We need the piece that joins a welding robot's cast foot to the customer's stand. Take the centre of its top face as datum, x sideways, y toward the robot's back.

The foot is 424 by 464 mm. Four M16 × 40 screws come down through it at x ±170, y ±190; foot and washer take up 23 mm of their length. Two 12 mm pins, fast in your piece, locate the foot at x ±141, y −179. The stand's four M16 screws come up from below at x ±120, y ±120. Apart from the pins, nothing may stand above the top face, because a cover lies just over it.

The robot tilts the joint with up to 3,000 N m in any direction. It works in welding dust and is unbolted often. 400 a year.

Both sets of screws end in this piece, one from above and one from below, so a flat plate with through threads does the whole job. I make it 480 mm square, which leaves the foot a margin all round, and 20 mm thick in S235.

The thickness comes from the threads. A 40 mm screw less 23 mm leaves 17 mm engaged, slightly more than one diameter. Bending is mild: 3,000 N m over 380 mm is 7.9 kN on a pair of screws, acting 70 mm outside the stand's screws. Across 448 mm of net width that gives about 19 MPa.

The blank is cut from plate, then drilled, with eight M16 threads and two reamed 12 mm holes right through. The corners are cut off by 20 mm, and the outline's edges are broken by 0.3 mm for the hands that move it.

The part in build123d (millimetres):

```python
"""Base plate. The origin is the centre of its underside; the brief's datum, the centre of the top face, lies at z = 20."""

from math import acos, hypot, radians, sin, tan
from typing import NamedTuple
from build123d import *

PLATE_T = 20
BREAK = 0.3  # chamfer on cut edges that a hand meets
PITCH = {3: 0.5, 4: 0.7, 5: 0.8, 6: 1, 8: 1.25, 10: 1.5, 12: 1.75, 16: 2}


def grid(u, v, at=(0, 0)):
    """The four corners of a rectangle u by v."""
    return [(at[0] + a * u / 2, at[1] + b * v / 2) for a, b in ((1, 1), (-1, 1), (-1, -1), (1, -1))]


def facing(way, origin=(0, 0, 0)):
    """The plane through origin that looks along "+X", "-Y" and so on."""
    normal = [(1 if way[0] == "+" else -1) * (way[1] == name) for name in "XYZ"]
    return Plane(origin, x_dir=(0, 1, 0) if way[1] == "X" else (1, 0, 0), z_dir=normal)


def joined(arcs):
    """A closed wire through (start, middle, end) arcs, with straights between them; a sharp corner has no middle."""
    edges = []
    for (start, middle, end), following in zip(arcs, arcs[1:] + arcs[:1]):
        if middle is not None:
            edges.append(Edge.make_three_point_arc(start, middle, end))
        if (following[0] - end).length > 1e-6:
            edges.append(Edge.make_line(end, following[0]))
    return Wire(edges)


def chamfered(corners):
    """Corners with each chamfer, written (u, v, -size), as two plain points."""
    out = []
    for k, corner in enumerate(corners):
        if len(corner) < 3 or corner[2] > 0:
            out.append(corner)
            continue
        for u, v, *_ in (corners[k - 1], corners[(k + 1) % len(corners)]):
            t = -corner[2] / hypot(u - corner[0], v - corner[1])
            out.append((corner[0] + t * (u - corner[0]), corner[1] + t * (v - corner[1])))
    return out


def outline(corners):
    """A closed wire through corners (u, v), (u, v, radius) or (u, v, -chamfer)."""
    corners = chamfered(corners)
    points, arcs = [Vector(*c[:2]) for c in corners], []
    for k, (p, corner) in enumerate(zip(points, corners)):
        if len(corner) < 3:
            arcs.append((p, None, p))
            continue
        a, b = (points[k - 1] - p).normalized(), (points[(k + 1) % len(points)] - p).normalized()
        half, r = acos(a.dot(b)) / 2, corner[2]
        arcs.append((p + a * (r / tan(half)), p + (a + b).normalized() * (r / sin(half) - r), p + b * (r / tan(half))))
    return joined(arcs)


def spun(section, on=Plane.XY):
    """A half section with corners (r, h) or (r, h, radius), revolved about the plane's normal."""
    upright = Plane(on.origin, x_dir=on.x_dir, z_dir=-on.y_dir)
    return Solid.revolve(upright * Face(outline(section)), 360, Axis(on.origin, on.z_dir))


class Holes(NamedTuple):
    """Drilled, reamed or tapped holes. sink: (diameter, depth) of a counterbore; above: how far metal may stand over the face; in_jig: reamed on the drill press."""
    name: str
    face: Plane
    spots: list
    d: float
    depth: float
    kind: str = "drill"
    through: bool = False
    sink: tuple = (0, 0)
    above: float = 0
    fine: float = 0
    in_jig: bool = False

    @property
    def pitch(self):
        return self.fine or PITCH[self.d]

    @property
    def drill_d(self):
        return self.d if self.kind == "drill" else round(20 * (self.d - (self.pitch if self.kind == "tap" else 0.2))) / 20

    @property
    def drill_depth(self):
        return self.depth if self.through or self.kind == "drill" else self.depth + (2 * self.pitch if self.kind == "tap" else 0.5 if self.in_jig else 1)

    def tools(self):
        r, core, top, floor = self.d / 2, self.drill_d / 2, self.above + 0.01, -self.drill_depth
        mouth = [(self.sink[0] / 2, top), (self.sink[0] / 2, -self.sink[1]), (r, -self.sink[1])] if self.sink[0] else [(r, top)]
        point = [(core, -self.depth), (core, floor)] * (floor < -self.depth) + [(0, floor - core * tan(radians(31 if self.in_jig else 20)) * (not self.through))]
        tool = spun([(0, top), *mouth, (r, -self.depth), *point])
        return [self.face.location * Pos(*spot) * tool for spot in self.spots]

    def seats(self, lift=0):
        """Where the screws of these holes bear."""
        return [self.face.location * Pos(*spot, lift - self.sink[1]) for spot in self.spots]

    def threads(self):
        return [{"male": False, "d": self.d, "pitch": self.pitch, "from": list(self.face.from_local_coords((*spot, 0))),
                 "to": list(self.face.from_local_coords((*spot, -self.depth)))} for spot in self.spots]


def tapped(name, face, spots, m, depth, through=False, above=0):
    return Holes(name, face, spots, m, depth, "tap", through, above=above)


def machine(*features):
    add([tool for feature in features for tool in feature.tools()], mode=Mode.SUBTRACT, clean=False)


UP, DOWN, RIGHT, LEFT, FRONT = (facing(way) for way in ("+Z", "-Z", "-Y", "+Y", "+X"))
PLATE_W, PLATE_CORNER = 480, 20
ANCHORS = grid(340, 380)
DOWELS = [(141, -179), (-141, -179)]
STAND_SCREWS = grid(240, 240)
PLATE_HOLES = [tapped("anchor screws", UP.offset(PLATE_T), ANCHORS + STAND_SCREWS, 16, PLATE_T, True), Holes("dowels", UP.offset(PLATE_T), DOWELS, 12, PLATE_T, "ream", True)]


def plate_blank():
    with BuildSketch() as blank:
        add(Face(outline([(*c, -PLATE_CORNER) for c in grid(PLATE_W, PLATE_W)])))
    return blank.sketch


with BuildPart() as plate:
    extrude(plate_blank(), PLATE_T)
    chamfer(plate.edges().filter_by(Plane.XY), BREAK)
    machine(*PLATE_HOLES)

result = plate.part
```
